In a swivel hook for fall arrest, this sleeve sits between a fixed stem and the barrel of the turning eye. After a fall it must show a red mark at least 3 mm wide that can't be pushed out of sight.

Datum: x along the stem, x = 0 at the hook's collar.
- Stem: 12 mm, with a 0.8 mm root radius at x = 0. A nut's flange, 16.2 mm across, stands at x = -14.1 and takes the thrust.
- Barrel: bore 14 mm from x = -0.3 to -3.8, then 16.5 mm.
- Two opposite pins at x = -12 join sleeve and barrel. Their 2.05 mm shanks reach 1.7 mm into the sleeve, and their 2.55 mm heads must seat on it.
- When the pins shear, the barrel slides toward -x. It must meet a solid stop within 6 mm, good for 23 kN.
- Greased, outdoors. Yearly need: 50,000.

I turn it from 42CrMo4 bar in one chucking, then harden and zinc plate it. The 12.2 mm bore runs on the stem, and the front starts at x = -0.8, clear of the root radius.

The neck is 13.8 mm across, which leaves a 0.8 mm wall, and is painted red. A step at x = -8.8 stops the barrel after 5 mm, when up to 4.5 mm of neck shows. The step bears on 51 mm², or 450 MPa at 23 kN.

To keep the barrel back, the last 2.5 mm of the neck swell to 14.15 mm. That is 4° a side, below the 5.7° that a friction of 0.1 holds, so the 14 mm bore wedges there. This taper stays unpainted, since paint would change its grip.

Behind the step the sleeve is 16.3 mm across, with a wall of 2.05 mm, so the pins' shanks end short of the stem. The 2.1 mm cross hole is smaller than their heads, which seat on its edge.

The model, in FreeCAD:

```python
"""Indicator sleeve."""

import math

import FreeCAD as App
import Part
from FreeCAD import Vector

BARREL_BORE = 16.5
PIN_X = -12
BARREL_NECK, BARREL_SHOULDER, TRIP = 14, -3.8, 5
STEM_D = 12
SLEEVE_FRONT, SLEEVE_END, SLEEVE_PLAY, SLEEVE_EDGE, SLEEVE_CHAMFER = -0.8, -14, 0.2, 0.2, 0.3
SLEEVE_BORE, SLEEVE_NECK, SLEEVE_D = STEM_D + SLEEVE_PLAY, BARREL_NECK - SLEEVE_PLAY, BARREL_BORE - SLEEVE_PLAY
SLEEVE_STEP = BARREL_SHOULDER - TRIP
BARB_D, BARB_RAMP = BARREL_NECK + 0.15, 2.5  # a self-locking taper at the neck's root, left unpainted
SLEEVE_HOLE = 2.1

outline = Part.makePolygon([
    Vector(SLEEVE_END, SLEEVE_D / 2 - SLEEVE_EDGE, 0),
    Vector(SLEEVE_END, SLEEVE_BORE / 2 + SLEEVE_CHAMFER, 0),
    Vector(SLEEVE_END + SLEEVE_CHAMFER, SLEEVE_BORE / 2, 0),
    Vector(SLEEVE_FRONT, SLEEVE_BORE / 2, 0),
    Vector(SLEEVE_FRONT, SLEEVE_NECK / 2, 0),
    Vector(SLEEVE_STEP + BARB_RAMP, SLEEVE_NECK / 2, 0),
    Vector(SLEEVE_STEP, BARB_D / 2, 0),
    Vector(SLEEVE_STEP, SLEEVE_D / 2, 0),
    Vector(SLEEVE_END + SLEEVE_EDGE, SLEEVE_D / 2, 0),
])
edge_inset = SLEEVE_EDGE * (1 - math.sqrt(0.5))
rounded_edge = Part.Arc(
    Vector(SLEEVE_END + SLEEVE_EDGE, SLEEVE_D / 2, 0),
    Vector(SLEEVE_END + edge_inset, SLEEVE_D / 2 - edge_inset, 0),
    Vector(SLEEVE_END, SLEEVE_D / 2 - SLEEVE_EDGE, 0),
).toShape()
profile = Part.Face(Part.Wire(outline.Edges + [rounded_edge]))
sleeve = profile.revolve(Vector(0, 0, 0), Vector(1, 0, 0), 360)

pin_hole = Part.makeCylinder(SLEEVE_HOLE / 2, 2 * SLEEVE_D, Vector(PIN_X, 0, -SLEEVE_D))

result = sleeve.cut(pin_hole)
Part.show(result)
```
